Background: in a tray-making machine, control cables must cross from the far side to the doors on the operator's side, above the board. The datum is the machine's centreline, at the duct's mid-height.

- It spans from the back of a post, 625 mm towards the operator, to the side of an upright duct, 950 mm the other way. Cables enter there through a 53 x 160 mm opening.
- It holds eleven cables of 5 to 7 mm and a 14 mm air hose.
- The hose leaves downstream on the centreline, 10 mm above mid-height.
- A 40 x 30 mm tube is welded to the downstream side on the centreline, 45 mm above mid-height. It reaches 580 mm out and carries hanging conduits, which twist the duct with about 15 N m.
- Cables must be laid in, not threaded.
- 40 a year.

Laying cables in calls for an open side, so this is a folded channel and not a tube: 3 mm S235, 200 mm high and 80 mm deep, open upstream. The closed web faces downstream, where the conduit tube needs something to be welded to. The length is 625 + 950 = 1,575 mm, and both ends are welded.

The 200 mm height covers the 160 mm opening in the upright duct. The lower flange is the floor that the cables lie on.

An open channel is soft in twist. The tube sits off the middle, so 9 of the 15 N m go to the nearer end, and over 625 mm they turn the duct by about 1.3 degrees, or 13 mm at the tube's tip, if the welded ends' help is ignored. Only slack conduits hang there, so I accept that.

The web has a 36 mm hole for the hose and four upright slots, 55 x 14 mm, all cut by laser before bending.

The model, in CadQuery:

```python
"""Cross duct."""

import cadquery as cq

NEAR_Y = -705
FAR_Y = 1435
POST = (160, 80, 4)
SILL = (80, 120, 5)
CROSS_Y = (NEAR_Y + POST[1], FAR_Y - POST[1] - SILL[0])
DUCT, DUCT_Z, RISER_Y = (80, 200, 3), 1400, 1050
LOOP_Z = (1283, 1420)

w, h, t = DUCT
duct = (
    cq.Workplane("XZ", origin=(0, CROSS_Y[0], 0))
    .moveTo(w, h / 2)
    .lineTo(2 * t, h / 2)
    .tangentArcPoint((0, h / 2 - 2 * t), relative=False)
    .lineTo(0, -h / 2 + 2 * t)
    .tangentArcPoint((2 * t, -h / 2), relative=False)
    .lineTo(w, -h / 2)
    .lineTo(w, -h / 2 + t)
    .lineTo(2 * t, -h / 2 + t)
    .tangentArcPoint((t, -h / 2 + 2 * t), relative=False)
    .lineTo(t, h / 2 - 2 * t)
    .tangentArcPoint((2 * t, h / 2 - t), relative=False)
    .lineTo(w, h / 2 - t)
    .close()
    .extrude(-(RISER_Y - h / 2 - CROSS_Y[0]))
)
slots = (
    cq.Workplane("YZ")
    .pushPoints([(160, 35), (230, -15), (350, -15), (420, 35)])
    .slot2D(55, 14, 90)
    .extrude(t)
)
loop_hole = cq.Workplane("YZ").center(0, LOOP_Z[1] - DUCT_Z - 10).circle(18).extrude(t)

result = duct.cut(slots).cut(loop_hole)
```
